- Closes the rear of a servo motor and carries its rear bearing, encoder and encoder cover. 20,000 a year.
- Datum: housing's rear face, z = 0, rearward positive.
- Housing: bore 120 H7; outline a cross, 130 mm overall, arms 88 wide.
- Four M5 x 90 cap screws at (56.5, 39), repeated every 90 degrees; their threads start at z -75 and are 9.5 deep.
- Bearing: 47 mm outside, z -10 to 4, 290 N radial. A wave spring behind it works at 2 mm height, 115 N.
- Shaft neck: 12 mm, passes through.
- Encoder cover: bore 63, seat at z 9, four M4 on an 84 mm circle at 45 degrees.
- Encoder mount: two M3 at x ±27, seat at z 13; two more screw heads, at y ±14, hang 2.1 mm below it.
- Resin-covered winding, diameters 71 to 113, ends at z -3.5; live terminals in the resin reach diameter 109.8 and z -5.8; leads arch to z 0.5.
- Hose-down outside.

Three diameters must share one axis here: housing, bearing and cover. I die cast the shield in A380 and turn those faces.

A register of 119.97 mm, 4 mm long, enters the housing, and a pilot of 62.97 mm enters the cover. Each has a groove 1.2 mm deep, which squeezes a 1.5 mm O-ring by 20%. The bearing seat is 47.01 mm, so the outer ring can slide under its spring; its floor at z 6 gives the spring 2 mm.

The web is only 3 mm thick, with six ribs, because 290 N is little for it. The hub reaches forward inside the winding, which saves length. The corners drop to z 7 under the screw heads, so 8 mm of thread engages. Pockets cored into the arms and a shallow ring groove behind the rim keep the walls even for casting. Inside the pilot, a well clears the mount's screw heads, and two bosses carry its feet.

The model, in build123d:

```python
"""Rear shield."""

import functools
import math
from build123d import *

DRAFT, CORE_DRAFT = 1, 2  # die castings, outside and inside
STOCK = 0.6
LEAD_IN = 0.5
PITCH = {2.5: 0.45, 3: 0.5, 4: 0.7, 5: 0.8}
CLEAR = {2.5: 2.9, 3: 3.4, 4: 4.5, 5: 5.5}
GLAND_W = 2
GLAND_DEPTH = 1.2
GLAND_AT = 0.8
FRAME = 130
ARM, ARM_R = 44, 6  # the body is a cross: half the width of an arm, and the radius of its corners
REGISTER_L = 4
REGISTER_PLAY = 0.03
REAR_REGISTER_ID = 114
TIE_X = 56.5
TIE_Y = 39
TIES = [(TIE_X, TIE_Y), (-TIE_Y, TIE_X), (-TIE_X, -TIE_Y), (TIE_Y, -TIE_X)]
RIBS = 6
ROOT_R = 1
REAR_BORE = 120
REAR_T, LUG_T, LUG_X, LUG_Y, LUG_R = 9, 7, 50, 28, 8
REAR_WEB_T, REAR_HUB_D, REAR_HUB_L, REAR_THROAT_D, REAR_RIB_H = 3, 56, 9.5, 13, 5
PILOT_D, PILOT_ID = 63, 56  # for the encoder cover
COVER_PCD, COVER_TAP, COVER_BOSS_D, COVER_BOSS_H = 84, 7.2, 8, 8
POCKETS = [[(59, -22, 2), (46.5, -40.5, 2), (59, -40.5, 2)], [(59, 22, 2), (59, 34, 2), (50.9, 34, 2)]]  # cored out of each arm
MOAT_R, MOAT_W, MOAT_DEPTH = 60, 4.4, 1.6  # thins the rim from behind
REAR_BEARING = (20, 47, 14, 7.9, 8)
SEAT_PLAY = 0.01
WING_X, WING_TAP, WING_BOSS_D = 27, 6.6, 7
BELOW, ABOVE = (Align.CENTER, Align.CENTER, Align.MAX), (Align.CENTER, Align.CENTER, Align.MIN)


def lean(height, angle=DRAFT):
    return height * math.tan(math.radians(angle))


def polar(radius, angle):
    return radius * math.cos(math.radians(angle)), radius * math.sin(math.radians(angle))


def circle_of(diameter, count, first=0):
    return [polar(diameter / 2, first + 360 / count * k) for k in range(count)]


COVER_SCREWS = circle_of(COVER_PCD, 4, 45)
WING_SCREWS = circle_of(2 * WING_X, 2)


def outline(points, plane=Plane.XZ):
    """A closed sketch through (u, v) or (u, v, corner radius); on XZ it is a profile of (radius, z) to revolve."""
    with BuildSketch(plane) as sketch:
        Polygon(*[p[:2] for p in points], align=None)
        for u, v, radius in (p for p in points if len(p) == 3):
            fillet(sketch.vertices().sort_by_distance((u, v, 0))[0], radius)
    return sketch.sketch


def cross(z=0):
    """The body's section: its recessed corners clear the mounting bolts."""
    with BuildSketch(Plane.XY.offset(z)) as sketch:
        RectangleRounded(FRAME, 2 * ARM, ARM_R)
        RectangleRounded(2 * ARM, FRAME, ARM_R)
        fillet(sketch.vertices().filter_by(lambda v: abs(abs(v.X) - ARM) + abs(abs(v.Y) - ARM) < 0.01), ARM_R)
    return sketch.sketch


def drill_depth(size, depth):
    """How deep the tap drill goes, at its full diameter, for a thread of that depth."""
    return round(depth + 1.6 * PITCH[size], 1)


def tapped(size, depth):
    """A blind tapped hole toward -z, with its tap drill's point."""
    core, floor = (size - PITCH[size]) / 2, -drill_depth(size, depth)
    with BuildPart() as hole:
        revolve(outline([(0, 0), (size / 2, 0), (size / 2, -depth), (core, -depth), (core, floor), (0, floor - 0.6 * core)]), Axis.Z)
    return hole.part


def register(diameter, z, way):
    """Profile of a pilot that stands on the face at z, with its O-ring groove and lead-in, from its root to its tip."""
    r, root = (diameter - REGISTER_PLAY) / 2, diameter / 2 - GLAND_DEPTH
    steps = [(r, 0), (r, GLAND_AT), (root, GLAND_AT), (root, GLAND_AT + GLAND_W), (r, GLAND_AT + GLAND_W), (r, REGISTER_L - LEAD_IN), (r - LEAD_IN, REGISTER_L)]
    return [(radius, z + way * along) for radius, along in steps]


REAR_SEAT_R = (REAR_BEARING[1] + SEAT_PLAY) / 2
REAR_SEAT = [(REAR_SEAT_R + LEAD_IN, -REAR_HUB_L), (REAR_SEAT_R, -REAR_HUB_L + LEAD_IN), (REAR_SEAT_R, REAR_T - REAR_WEB_T),
             (REAR_THROAT_D / 2, REAR_T - REAR_WEB_T), (REAR_THROAT_D / 2, REAR_T)]


def arm_pockets():
    with BuildPart() as cores:
        for pocket in POCKETS:
            with BuildSketch(Plane.XY.offset(LUG_T - REAR_WEB_T)), PolarLocations(0, 4):
                add(outline(pocket, Plane.XY))
            extrude(amount=REAR_WEB_T - LUG_T - STOCK, taper=-3)
        fillet(cores.edges().group_by(Axis.Z)[-1], 0.8)
    return cores.part


@functools.cache
def rear_shield_casting():
    web_z, pilot_z = REAR_T - REAR_WEB_T, REAR_T + REGISTER_L + STOCK
    with BuildPart() as shield:
        extrude(cross(-STOCK), REAR_T + 2 * STOCK, taper=DRAFT)
        # Lugs for the heads of the tie screws
        with BuildSketch(Plane.XY.offset(LUG_T)):
            with PolarLocations(0, 4), Locations((LUG_X, LUG_Y)):
                RectangleRounded(30, 24, LUG_R, align=Align.MIN)
        extrude(amount=REAR_T, taper=-5, mode=Mode.SUBTRACT)
        # Register and bearing hub, with the hollow between them
        with Locations((0, 0, -STOCK)):
            Cone(REAR_BORE / 2 + STOCK - lean(REGISTER_L, CORE_DRAFT), REAR_BORE / 2 + STOCK, REGISTER_L - STOCK, align=BELOW)
        hollow = REAR_REGISTER_ID / 2  # its chamfered edge lies 3.3 mm from the nearest live terminal
        revolve(outline([(0, -REGISTER_L), (hollow + 0.8, -REGISTER_L), (hollow, 0.8 - REGISTER_L), (hollow - 0.5, web_z, 1.5), (0, web_z)]), Axis.Z, mode=Mode.SUBTRACT)
        revolve(outline([(0, -REAR_HUB_L), (REAR_HUB_D / 2, -REAR_HUB_L), (REAR_HUB_D / 2 + lean(web_z + REAR_HUB_L, CORE_DRAFT), web_z, 1.5),
                         (REAR_HUB_D / 2 + 4, web_z), (REAR_HUB_D / 2 + 4, REAR_T), (0, REAR_T)]), Axis.Z)
        with BuildSketch(Plane.XY.offset(web_z - REAR_RIB_H)):
            with PolarLocations((REAR_HUB_D + REAR_REGISTER_ID) / 4, RIBS):
                Rectangle((REAR_REGISTER_ID - REAR_HUB_D) / 2 + 2, REAR_WEB_T)
        extrude(amount=REAR_RIB_H, taper=-3)
        fillet(shield.edges(Select.NEW), ROOT_R)
        with Locations([(x, y, web_z) for x, y in COVER_SCREWS]):
            Cone(COVER_BOSS_D / 2, COVER_BOSS_D / 2 + lean(COVER_BOSS_H, 3), COVER_BOSS_H, align=BELOW)
        fillet(shield.edges().filter_by(GeomType.CIRCLE).filter_by_position(Axis.Z, web_z - 0.01, web_z + 0.01).filter_by(lambda e: 4 < e.radius < 5), ROOT_R)
        # Pilot for the cover, with the two seats of the encoder's mount
        with Locations((0, 0, REAR_T + STOCK)):
            Cone(PILOT_D / 2 + STOCK, PILOT_D / 2 + STOCK - lean(REGISTER_L, CORE_DRAFT), REGISTER_L, align=ABOVE)
        with BuildSketch(Plane.XY.offset(REAR_T)) as well:
            Circle(PILOT_ID / 2)
            with Locations(WING_SCREWS):
                Circle(WING_BOSS_D / 2, mode=Mode.SUBTRACT)
            fillet(well.vertices().filter_by(lambda v: abs(v.Y) > 1), 1.5)
        extrude(amount=pilot_z - REAR_T, taper=-5, mode=Mode.SUBTRACT)
        fillet(shield.faces().filter_by(Plane.XY).filter_by_position(Axis.Z, REAR_T - 0.01, REAR_T + 0.01).edges(), ROOT_R)
        # Cored centre and screw holes
        seat, throat = REAR_SEAT_R - 0.3, REAR_THROAT_D / 2 - 0.4
        revolve(outline([(0, -REAR_HUB_L), (seat, -REAR_HUB_L), (seat - 0.45, web_z - STOCK, 0.8), (throat, web_z - STOCK), (throat - 0.3, REAR_T), (0, REAR_T)]), Axis.Z, mode=Mode.SUBTRACT)
        with Locations([(x, y, -STOCK) for x, y in TIES]):
            Cone(CLEAR[5] / 2 + 0.35, CLEAR[5] / 2, LUG_T + STOCK, align=ABOVE, mode=Mode.SUBTRACT)
        add(arm_pockets(), mode=Mode.SUBTRACT)
        inner, outer, floor = MOAT_R - MOAT_W / 2, MOAT_R + MOAT_W / 2, REAR_T - MOAT_DEPTH
        revolve(outline([(inner, REAR_T + STOCK), (inner + 0.3, floor, ROOT_R), (outer - 0.3, floor, ROOT_R), (outer, REAR_T + STOCK)]), Axis.Z, mode=Mode.SUBTRACT)
    return shield.part


pilot_z = REAR_T + REGISTER_L
with BuildPart() as shield:
    add(rear_shield_casting())
    revolve(outline([(FRAME, 0), *register(REAR_BORE, 0, -1), (FRAME, -REGISTER_L)]), Axis.Z, mode=Mode.SUBTRACT)
    revolve(outline([*REAR_SEAT, (0, REAR_T), (0, -REAR_HUB_L)]), Axis.Z, mode=Mode.SUBTRACT)
    revolve(outline([(FRAME, REAR_T), *register(PILOT_D, REAR_T, 1), (0, pilot_z), (0, pilot_z + 1), (FRAME, pilot_z + 1)]), Axis.Z, mode=Mode.SUBTRACT)
    with Locations([(x, y, REAR_T) for x, y in COVER_SCREWS]):
        add(tapped(4, COVER_TAP), mode=Mode.SUBTRACT)
    with Locations([(x, y, pilot_z) for x, y in WING_SCREWS]):
        add(tapped(3, WING_TAP), mode=Mode.SUBTRACT)

result = shield.part
```
